This part bolts a servo motor to its machine and carries stator and front bearing. Millimetres; z runs rearward from the mounting face, y up.
- Machine: 70 square; pilot 60 j6 x 2.5; M5 screws with 10 mm washers on 75 or 82 circles, at 45°.
- Bearing 40 x 12 at z 7, entering from behind after the stator; bevelled 15° retaining ring, 1.75 thick. Load 815 N radial, 132 N rearward.
- Stator 63.1 across, z 30.5 to 66.5, 4 Nm. Coil ends, 60.3 across, reach z 22. Locating tab 2.6 wide at radius 28.9, 255°, reaching z 19.
- Rear housing at z 75: spigot 62.93 x 5, O-ring 63.5 x 1, M3 screws at (±29.9, 18.2) and (±18, -30.8).
- Optional shaft seal 30 x 5, ending at z 5.7.
- M4 earth screw on top, z 6.
- Up to 110 °C; 20,000 a year.

The brief asks for one stiff piece with true seats and many pockets. At 20,000 a year that is a die casting in A380, parted along the middle of its sides, with a slide at each end.

Stator bore, bearing seat and O-ring seat are turned from the rear. The 63 mm bore gives the stator a 0.1 mm shrink fit, and the barrel round it is 3.5 mm thick. The bearing sits in a 47 mm boss, tied to the outer wall by four ribs; the one at 255° has a slot for the stator's tab. A sloping groove, 43 mm across, lets the retaining ring wedge out the bearing's play.

The flange is 8.3 mm thick. Radial slots 5.5 mm wide serve both screw circles. Behind them the corner grooves sink to R32.1 for heads and washers, leaving about 2 mm of wall. The M3 threads are 8.5 mm deep.

The model, in build123d:

```python
"""Front housing."""

import functools
import math
from build123d import *
from build123d.topology import topo_explore_connected_faces

frame = 70
half = frame / 2
seam_z = 75
crown_from, crown_r = 10, 56
side_draft = 0.8  # the flat sides and the flange's back lean away from the die's parting
arm, barrel_r = 22, 35  # the section: a cross with arms of twice this width, round a barrel that lets a 4 mm key pass
neck_rows, neck_z = [(8.3, 19.4, 32.6), (8.7, 19, 32.2), (9.2, 18.9, 32.1), (26, 21.4, 32.5)], 32
groove_lean, groove_blend, edge_break, seam_break = 3, 3.5, 0.8, 0.3
stock, bore_stock, lead_in, cast_r, rib_r = 0.4, 0.25, 0.5, 0.8, 0.6
core_draft, short_draft = 1.2, 3
flange_t, flange_corner = neck_rows[0][0], 5
flange_break = 0.3  # round the mounting face and the mouths of its slots
pilot_d, pilot_h = 60, 2.5
mount_w, mount_circles = 5.5, (75, 82)
recess_d, recess_z, nose_d, nose_z = 53.5, 3.5, 36, 0.7  # the nose stands back from a hub on the shaft's shoulder
nest_d, nest_r, nest_angles, nest_z, nest_boss = 5, 23.3, (90, 210, 330), 6.2, (7, 8.5)  # blind holes for the pins of the fixtures
seal_seat_d, seal_seat_z, seal_stop_d = 30, 5.7, 28  # for a lip seal 17 x 30 x 5, which this version goes without
earth_z, earth_thread, earth_sink = 6, 7.2, 4.6  # for the M4 x 8 screw of the outer earth lead, over its lug and washer
pad_w, pad_from, pad_to, pad_corner, pad_depth = 14, 1, 35, 2.5, 0.2
front_od = 40
front_w = 12
front_z = 7
front_end = front_z + front_w
front_wall_z, front_boss_d, front_boss_z, front_room_d = 5.7, 47, 23, 61
bore_ring_t = 1.75
bore_ring_bevel = 15
bore_groove_d, bore_groove_z = 43, front_end - 0.2  # the ring has 0.5 of the groove's depth left to take up the play
clock_angle, clock_play, rib_z = 255, 0.3, 21.5
ribs = [(0, 2.5), (90, 6), (180, 2.5), (clock_angle, 6)]  # angle and width; the upper one takes the earth thread, the lower one the stator's key
stack_z = 30.5
stator_d = 63
tab_w = 2.6
tab_h = 3
tab_r = 28.9
ring_seat_d = 65.6
ring_seat_h = 0.8
tie_at = [(s * x, y) for x, y in ((29.9, 18.2), (18, -30.8)) for s in (1, -1)]
tie_thread = 8.5
metric = {2: (0.4, 1.6, 2.4), 2.5: (0.45, 2.05, 2.9), 3: (0.5, 2.5, 3.4), 4: (0.7, 3.3, 4.5)}
ON_BASE = (Align.CENTER, Align.CENTER, Align.MIN)
HANGING = (Align.CENTER, Align.CENTER, Align.MAX)


def tan(degrees):
    return math.tan(math.radians(degrees))


def polar(r, degrees):
    return (r * math.cos(math.radians(degrees)), r * math.sin(math.radians(degrees)))


nest_at = [polar(nest_r, a) for a in nest_angles]


def half_section(points):
    """(radius, z) corners, to be revolved about Z."""
    with BuildSketch(Plane.XZ) as section:
        Polygon(*points, align=None)
    return section.sketch


def drill_depth(d, thread):
    return thread + 2 * metric[d][0]


def tapped_hole(d, thread, point=140):
    """A blind thread from z = 0 downward, with its tap drill's run-on and point."""
    r, deep = metric[d][1] / 2, drill_depth(d, thread)
    with BuildPart() as hole:
        revolve(half_section([(0, 0), (d / 2, 0), (d / 2, -thread), (r, -thread), (r, -deep), (0, -deep - r * tan(90 - point / 2))]), Axis.Z)
    return hole.part


def core_edges(core):
    """The sharp outside edges of a die's core, which would be inside corners of the casting."""
    def sharp(edge):
        point = edge @ 0.5
        normals = [Face(face).normal_at(point) for face in topo_explore_connected_faces(edge, core)]
        return normals[0].get_angle(normals[-1]) > 10 and not core.is_inside(point + (normals[0] - normals[-1]) * 0.05)

    return core.edges().filter_by(sharp)


def side_x(y):
    """Half the body's width at a height on its crowned side."""
    dx, dy = polar(crown_r, side_draft)
    return half - crown_from * tan(side_draft) - dx + math.sqrt(crown_r**2 - (y - crown_from + dy) ** 2)


def grooved_corner(wide, barrel):
    """A corner from the side to the top: each point, with the radius that leads to it."""
    normal, along = Vector(polar(1, groove_lean)), Vector(polar(1, 90 + groove_lean))
    reach = normal.dot(Vector(wide, half - edge_break)) + groove_blend
    centre = normal * reach + along * math.sqrt((barrel + groove_blend) ** 2 - reach**2)
    wall, floor = centre - normal * groove_blend, centre * (barrel / (barrel + groove_blend))
    x = side_x(wide - edge_break)
    return [((x, wide - edge_break), crown_r), ((x - edge_break, wide), 0), ((wall.Y, wall.X), 0), ((floor.Y, floor.X), -groove_blend),
            ((floor.X, floor.Y), barrel), ((wall.X, wall.Y), -groove_blend), ((wide, half - edge_break), 0), ((wide - edge_break, half), 0)]


def body_section(z, upper, lower):
    """The body's outline at z, from its upper and lower corners."""
    with BuildSketch(Plane.XY.offset(z)) as section:
        with BuildLine():
            for up, corner in ((1, upper), (-1, lower)):
                for right in (1, -1):
                    last = (right * half, 0)
                    for (x, y), radius in [((side_x(crown_from), crown_from), 0), *corner]:
                        point = (right * x, up * y)
                        if radius:
                            RadiusArc(last, point, -radius * up * right)
                        else:
                            Line(last, point)
                        last = point
                Line(last, (-last[0], last[1]))
        make_face()
    face = section.sketch.face()
    return face if face.normal_at().Z > 0 else -face


def broken_end(z, way, upper, lower):
    """The end of a casting at a seam, with its stock: bevelled, so that the seam is a fine vee."""
    rim = body_section(0, upper, lower)
    with BuildPart() as end:
        loft([Pos(0, 0, z - way * seam_break) * rim, Pos(0, 0, z + way * stock) * rim.scale(1 - (seam_break + stock) / half, about=(0, 0, 0))], ruled=True)
    return end.part


groove = grooved_corner(arm, barrel_r)
TOP = Plane((0, half, 0), x_dir=(-1, 0, 0), z_dir=(0, 1, 0))  # the body's top face; its y runs rearward


@functools.cache
def front_skin():
    """The front housing's outside as cast; the die parts along the middle of its sides."""
    with BuildPart() as skin:
        with BuildSketch(Plane.XY.offset(-stock)) as flange:
            x = half - half * tan(side_draft)
            Polygon((half, 0), (x, half), (-x, half), (-half, 0), (-x, -half), (x, -half), align=None)
            fillet(flange.vertices().filter_by(lambda v: abs(v.Y) > 1), flange_corner)
        extrude(amount=flange_t + 2 * stock)
        with BuildSketch(Plane.YZ):
            ridge = flange_t + half * tan(side_draft)
            Polygon((-half, -stock), (half, -stock), (half, flange_t), (0, ridge), (-half, flange_t), align=None)
        extrude(amount=frame, both=True, mode=Mode.INTERSECT)
        necks = [*((z, grooved_corner(wide, floor)) for z, wide, floor in neck_rows), (neck_z, groove)]
        loft([body_section(z, neck, neck) for z, neck in necks], ruled=True)
        extrude(body_section(neck_z, groove, groove), seam_z - seam_break - neck_z)
        add(broken_end(seam_z, 1, groove, groove))
        with BuildSketch(Plane.XZ) as pilot:
            r = pilot_d / 2 + stock
            root = (r + pilot_h * tan(short_draft), -stock)
            Polygon((0, -pilot_h), (r, -pilot_h), root, (r + 2, -stock), (r + 2, 0), (0, 0), align=None)
            fillet(pilot.vertices().sort_by_distance(root)[0], rib_r)
        revolve(axis=Axis.Z)
    return skin.part


def mount_slots(wide):
    with BuildSketch() as slots:
        with PolarLocations(sum(mount_circles) / 4, 4, 45):
            SlotCenterToCenter((mount_circles[1] - mount_circles[0]) / 2, wide)
    return slots.sketch


@functools.cache
def front_recess():
    """What the die's front slide forms: the ring inside the pilot with its three holes, the seal seat and the mounting slots."""
    outer, inner, seat, stop = recess_d / 2, nose_d / 2, seal_seat_d / 2 - bore_stock, seal_stop_d / 2 - bore_stock
    with BuildPart() as recess:
        with BuildSketch(Plane.XZ) as section:
            floor = seal_seat_z - stock
            Polygon((0, -pilot_h), (outer, -pilot_h), (outer - (pilot_h + recess_z) * tan(short_draft), recess_z), (inner + recess_z * tan(short_draft), recess_z),
                    (inner, nose_z), (seat, nose_z), (seat - floor * tan(short_draft), floor - lead_in), (stop, floor), (stop - 0.2, front_z + stock), (0, front_z + stock), align=None)
            fillet(section.vertices().filter_by_position(Axis.Y, recess_z - 0.1, recess_z + 0.1), 0.5)
        revolve(axis=Axis.Z)
        with Locations(*[(x, y, recess_z) for x, y in nest_at]):
            Cone(nest_d / 2, nest_d / 2 - (nest_z - recess_z) * tan(2 * short_draft), nest_z - recess_z, align=ON_BASE)
        with BuildSketch(Plane.XY.offset(-stock)):
            add(mount_slots(mount_w - stock))
        extrude(amount=flange_t + 2 * stock, taper=2)
        add(front_skin(), mode=Mode.INTERSECT)
    return recess.part


@functools.cache
def front_room():
    """What the die's rear slide forms: stator bore, bearing seat, and the pockets between the ribs round it"""
    bore, room, boss, seat = stator_d / 2 - bore_stock, front_room_d / 2, front_boss_d / 2, front_od / 2 - bore_stock
    top, end = front_boss_z + stock, seam_z + stock
    with BuildPart() as core:
        with BuildSketch(Plane.XZ) as section:
            Polygon((0, front_z + stock), (seat - (front_boss_z - front_z) * tan(2), front_z + stock), (seat, top), (boss, top), (boss + (top - front_wall_z) * tan(short_draft), front_wall_z),
                    (room - (stack_z - front_wall_z) * tan(core_draft), front_wall_z), (room, stack_z + stock), (bore, end), (0, end), align=None)
            fillet(section.vertices().filter_by(lambda v: v.X > 1 and v.Y < front_end), cast_r)
        revolve(axis=Axis.Z)
        with BuildSketch(Plane.XY.offset(rib_z)):
            for angle, wide in ribs:
                with PolarLocations((boss + room) / 2, 1, angle):
                    Rectangle(room - boss + 3, wide)
        extrude(amount=front_wall_z - 1 - rib_z, taper=-short_draft, mode=Mode.SUBTRACT)
        deep = nest_boss[1] - front_wall_z + 1
        with Locations(*[(x, y, nest_boss[1]) for x, y in nest_at if abs(x) > 1]):
            Cone(nest_boss[0] / 2 + deep * tan(short_draft), nest_boss[0] / 2, deep, align=HANGING, mode=Mode.SUBTRACT)
        fillet(core_edges(core.part).filter_by(lambda e: e.bounding_box().min.Z < front_wall_z + 1 and math.hypot((e @ 0).X, (e @ 0).Y) > seat), rib_r)
        with BuildSketch(Plane.XY.offset(rib_z)):  # the keyway for a tab of the stator's insulator
            with PolarLocations(tab_r - clock_play, 1, clock_angle):
                RectangleRounded(tab_w, tab_w + 2 * clock_play, rib_r)
        extrude(amount=-tab_h, taper=5)
    return core.part


def bevel_z(r):
    """The sloping flank of the bore ring and of its groove."""
    return front_end + bore_ring_t - (r - front_od / 2) * tan(bore_ring_bevel)


front_face_cut = [(pilot_d / 2 - lead_in, -pilot_h), (pilot_d / 2, -pilot_h + lead_in), (pilot_d / 2, 0)]
seal_seat_cut = [(seal_seat_d / 2 + lead_in, nose_z), (seal_seat_d / 2, nose_z + lead_in), (seal_seat_d / 2, seal_seat_z), (seal_stop_d / 2, seal_seat_z), (seal_stop_d / 2, front_z)]
front_bore_cut = [(ring_seat_d / 2, seam_z), (ring_seat_d / 2, seam_z - ring_seat_h), (stator_d / 2 + 0.15, seam_z - ring_seat_h), (stator_d / 2, seam_z - ring_seat_h - lead_in),
                  (stator_d / 2, stack_z), (front_boss_d / 2 + 1, stack_z), (front_boss_d / 2 + 1, front_boss_z),
                  (front_od / 2 + lead_in, front_boss_z), (front_od / 2, front_boss_z - lead_in), (front_od / 2, front_z), (seal_stop_d / 2, front_z)]
bore_groove_cut = [(front_od / 2, bore_groove_z), (bore_groove_d / 2, bore_groove_z), *((d / 2, bevel_z(d / 2)) for d in (bore_groove_d, front_od))]

with BuildPart() as housing:
    add(front_skin())
    add(front_recess(), mode=Mode.SUBTRACT)
    add(front_room(), mode=Mode.SUBTRACT)
    revolve(half_section([*front_face_cut, (frame, 0), (frame, -pilot_h)]), Axis.Z, mode=Mode.SUBTRACT)
    revolve(half_section([(0, seam_z + 1), (frame, seam_z + 1), (frame, seam_z), *front_bore_cut, *seal_seat_cut[-2::-1], (0, nose_z)]), Axis.Z, mode=Mode.SUBTRACT)
    revolve(half_section(bore_groove_cut), Axis.Z, mode=Mode.SUBTRACT)
    extrude(mount_slots(mount_w), flange_t + stock, mode=Mode.SUBTRACT)
    mounting_face = housing.faces().filter_by(Plane.XY).filter_by_position(Axis.Z, -0.1, 0.1)[0]
    chamfer(mounting_face.edges().filter_by(lambda e: (e @ 0.5).length > pilot_d / 2 + 1), flange_break)
    with BuildSketch(TOP) as pad:
        with Locations((0, (pad_from + pad_to) / 2)):
            Rectangle(pad_w, pad_to - pad_from)
        fillet(pad.vertices().group_by(Axis.Y)[-1], pad_corner)
        fillet(pad.vertices().group_by(Axis.Y)[0], pad_w / 2 - 0.5)
    extrude(amount=-pad_depth, mode=Mode.SUBTRACT)
    with Locations(TOP.location * Pos(0, earth_z)):
        add(tapped_hole(4, earth_thread, point=180), mode=Mode.SUBTRACT)
        with Locations((0, 0, -pad_depth)):
            Cone(0, earth_sink / 2, earth_sink / 2, align=HANGING, mode=Mode.SUBTRACT)
    with Locations(*[(x, y, seam_z) for x, y in tie_at]):
        add(tapped_hole(3, tie_thread), mode=Mode.SUBTRACT)

result = housing.part
```
